This part carries a welding robot along its track. Datum: the robot's vertical axis, x across the track, y along it.

Below:
- Four guide blocks at x −295 and 185, y ±215. Each has M10 threads, 16 mm deep, at ±36 in x and ±26 in y.
- A drive hanger with M10 threads at x 81, y −44, 0 and 44.

Above:
- Two risers, 370 × 76 mm, centred at y ±147. Each takes M12 screws at x ±90 and 12 mm pins at x ±170, y ±132.
- A chain bracket with M6 screws at x −210 and −170, y 240.

Motor cables with their plugs pass down at x −212, y 146, and need 40 mm. An M12 sensor looks down at x −254, y 136. End buffers strike the edges at y ±270, x 135.

Each guide block sees up to 8 kN, up or down. Flex here is magnified at the torch. 200 a year.

Stiffness decides this part. The rear guide blocks sit 110 mm outside the risers' ends. With 8 kN up there, the plate bears on the risers' ends, and half its width bends 0.05 mm at 25.4 mm thick (F L³ / 3EI, 270 mm wide). With 8 kN down, it parts from the risers as far as the M12 screws at x −90. The lever is then 205 mm, and the same sum gives about 0.30 mm: this is the plate's weak direction. At half the thickness it would be eight times that, about 2.4 mm. Stress is only about 57 MPa, so S235 is enough.

The M12 screws must move out from x ±90 to x ±135, in the plate and in the risers alike. That cuts the lever to 160 mm and the bend under 8 kN down to about 0.14 mm. The model below still has them at x ±90.

I take ground plate, which gives flat seats without milling whole faces, and cut the outline to 590 × 540 mm with 15 mm corners. Holes are then drilled, reamed and tapped.

The M10 heads sit in counterbores 11 mm deep. They must be below the surface, because the risers' edges pass over some of them. The 14.4 mm left under each head gives an M10 × 30 screw 15.6 mm of thread in the block.

Riser and bracket threads go right through. The cable hole is 44 mm with a broken edge. Four more M10 threads hold the plate on the mill and later take lifting eyes.

The model, in FreeCAD:

```python
"""Carriage."""

import FreeCAD as App
import Part
from FreeCAD import Vector


def grid(us, vs):
    return [(u, v) for u in us for v in vs]


CLEAR = {3: 3.4, 4: 4.5, 5: 5.5, 6: 6.6, 8: 9, 10: 11, 12: 13.5, 16: 18}  # ISO 273
FOOT_PINS = grid((170,), (-132, 132))
BEAM_X = (-295, 185)
CARRIAGE_THICK = 25.4
CARRIAGE_HALF = 270
BLOCK_SPOTS = grid(BEAM_X, (-215, 215))
BLOCK_SCREWS = grid((-36, 36), (-26, 26))
RISER_Y = 147
RISER_SPOTS = grid((-90, 90), (0,))
RISER_PINS = [(side * x, y) for side in (1, -1) for x, y in FOOT_PINS]  # the carriage's dowels share their holes in the risers with those of the base
HANGER_X = 72
HANGER_THICK = 18
HANGER_SPOTS = grid((HANGER_X + HANGER_THICK / 2,), (-44, 0, 44))
CHAIN_X = -190
CHAIN_SCREWS = (-20, 20)
POST_Y = 200
POST_SPOTS = [(CHAIN_X + u, POST_Y + 40) for u in CHAIN_SCREWS]
DROP_AT = (-212, 146)  # the track motor's cables go down here
SWITCH_AT = (-254, 136)
SWITCH_D = 12
CARRIAGE_EYES = grid((BEAM_X[0] - 30, BEAM_X[1] + 30), (-120, 120))  # hold the plate on the mill, then take lifting eyes


def holes(spots, d, sink=None):
    """Cutters for like holes through the plate. sink: diameter and depth of a counterbore in the top."""
    out = []
    for x, y in spots:
        hole = Part.makeCylinder(d / 2, CARRIAGE_THICK + 0.4, Vector(x, y, -0.2))
        if sink:
            hole = hole.fuse(Part.makeCylinder(sink[0] / 2, sink[1] + 0.5, Vector(x, y, CARRIAGE_THICK - sink[1])))
        out.append(hole)
    return out


def seat(at, d, lead):
    """Cutter for a round machined seat through the plate, with its lead-in at the top."""
    x, y = at
    bore = Part.makeCylinder(d / 2, CARRIAGE_THICK - lead + 0.5, Vector(x, y, -0.5))
    mouth = Part.makeCone(d / 2, d / 2 + lead + 0.2, lead + 0.2, Vector(x, y, CARRIAGE_THICK - lead))
    return bore.fuse(mouth)


skin = Part.makeBox(BEAM_X[1] - BEAM_X[0] + 110, 2 * CARRIAGE_HALF, CARRIAGE_THICK,
                    Vector(BEAM_X[0] - 55, -CARRIAGE_HALF, 0))
skin = skin.makeFillet(15, [e for e in skin.Edges if abs(e.Length - CARRIAGE_THICK) < 1e-6])

block_holes = [(x + u, y + v) for x, y in BLOCK_SPOTS for u, v in BLOCK_SCREWS]
riser_screws = grid([u for u, _ in RISER_SPOTS], (-RISER_Y, RISER_Y))
cuts = [seat(DROP_AT, 44, 1),
        *holes(block_holes, CLEAR[10], sink=(18, 11)),
        *holes(HANGER_SPOTS, CLEAR[10], sink=(18, 11)),
        *holes(RISER_PINS, 12),
        *holes(riser_screws, 12),
        *holes(POST_SPOTS, 6),
        *holes(CARRIAGE_EYES, 10),
        *holes([SWITCH_AT], SWITCH_D + 0.5)]

result = skin.cut(cuts).removeSplitter()
Part.show(result)
```
